Granules leave a fertilizer spreader's swinging spout in a dense stream, and a part at its tip must break that stream up. The spout is a round plastic tube, 71 mm outside at the mounting pins and 66 mm at its open end, 115 mm further on. Two upright 3 mm pins stand 41.5 mm either side of the spout's axis, each through a pair of ears 16 mm apart. The tip shakes sideways at about 90 g, nine times a second, while granules strike at some 20 m/s. Fertilizer and rain are constant. 800 are made a year.

A loop around the spout's end puts a curved wall across the stream, and part of the stream passes above and below it. It reaches 154 mm from the pins, which is 39 mm past the tube's end. Each side has three windows, 13 mm high; the foremost reaches 10 mm past the tube's end and lets some granules out sideways. The pattern has to be proved by spreading.

At 90 g every gram counts, so the wall is 4 mm of PA6 and only 26 mm high. Polyamide takes the granules' blows and does not corrode.

The eyes are 15.4 mm high, to slip between the ears, with 3.4 mm holes. Pins alone would let the long arms flex sideways, so a rib on each side stands 0.2 mm off the tube, 89 mm from the pins.

It is injection moulded, parted at mid-height with draft both ways; side cores form the windows. The underside rises toward the nose.

The model, in CadQuery:

```python
"""Tip loop."""

from math import asin, cos, sin, tan
import cadquery as cq

SPOUT_L = 558
ROOT_R = 45
TIP_R = 33
LOOP_PIN_X = SPOUT_L - 115
LOOP_PIN_Y = 41.5
LOOP_R = 51
LOOP_T = 4
LOOP_H = 26
LOOP_EYE = 15.4
WINDOWS = [(36, 26), (69, 30), (110, 32)]  # middle from the pins, length where the core starts, outside the loop; its draft leaves about 1 less in the wall
LOOP_NOSE = 128  # from here the loop's underside rises to its tip
RIB_X = 89  # steadies the loop on the tube


def side_view(corners, half=300):
    """A bar along Y with this outline in X and Z."""
    return cq.Workplane("XZ").polyline(corners).close().extrude(half, both=True)


def loop_form(inset, draft):
    """The upper half of the room inside a face of the loop; draft is how far that face leans in at the top."""
    centre = SPOUT_L - LOOP_PIN_X - 12
    lean = asin((LOOP_R - LOOP_PIN_Y - LOOP_T / 2) / centre)
    wires = []
    for height, r in ((0, LOOP_R - inset), (LOOP_H / 2, LOOP_R - inset - draft)):
        x, y = centre - r * sin(lean), r * cos(lean)
        wires.append(
            cq.Workplane("XY", origin=(0, 0, height))
            .moveTo(x, -y)
            .threePointArc((centre + r, 0), (x, y))
            .lineTo(0, y - x * tan(lean))
            .lineTo(0, x * tan(lean) - y)
            .close()
            .val()
        )
    return cq.Workplane(obj=cq.Solid.makeLoft(wires, True))


def loop_window(x, length):
    """The core of a window on the +Y side."""
    return (
        cq.Workplane("XZ", origin=(x, LOOP_R + 30, 0))
        .placeSketch(cq.Sketch().rect(length, 14).vertices().fillet(3))
        .extrude(55, taper=1)
    )


# upper half
body = (
    loop_form(0, 0.25)
    .cut(loop_form(LOOP_T, -0.25))
    .intersect(side_view([(0, 0), (0, LOOP_EYE / 2), (8, LOOP_EYE / 2), (16, LOOP_H / 2), (200, LOOP_H / 2), (200, 0)]))
)
for y in (-LOOP_PIN_Y, LOOP_PIN_Y):
    boss = (
        cq.Workplane("XZ", origin=(0, y, 0))
        .polyline([(0, 0), (4.6, 0), (4.45, LOOP_EYE / 2), (0, LOOP_EYE / 2)])
        .close()
        .revolve(360, (0, 0, 0), (0, 1, 0))
    )
    body = body.union(boss)

tube = ROOT_R + (TIP_R - ROOT_R) * (LOOP_PIN_X + RIB_X) / SPOUT_L + 0.2
rib = (
    cq.Workplane("XY")
    .center(RIB_X, (tube + LOOP_R - LOOP_T) / 2)
    .rect(3, LOOP_R - LOOP_T - tube)
    .extrude(LOOP_H / 2, taper=0.6)
)
body = body.union(rib).union(rib.mirror("XZ"))

pin_holes = (
    cq.Workplane("XY")
    .pushPoints([(0, -LOOP_PIN_Y), (0, LOOP_PIN_Y)])
    .circle(3.4 / 2)
    .extrude(LOOP_H)
)
body = body.cut(pin_holes).mirror("XY", union=True)

# both halves
body = body.cut(side_view([(LOOP_NOSE, -LOOP_H / 2), (LOOP_NOSE + 30, -1), (LOOP_NOSE + 30, -LOOP_H / 2)]))
for x, length in WINDOWS:
    window = loop_window(x, length)
    body = body.cut(window).cut(window.mirror("XZ"))

result = body
```
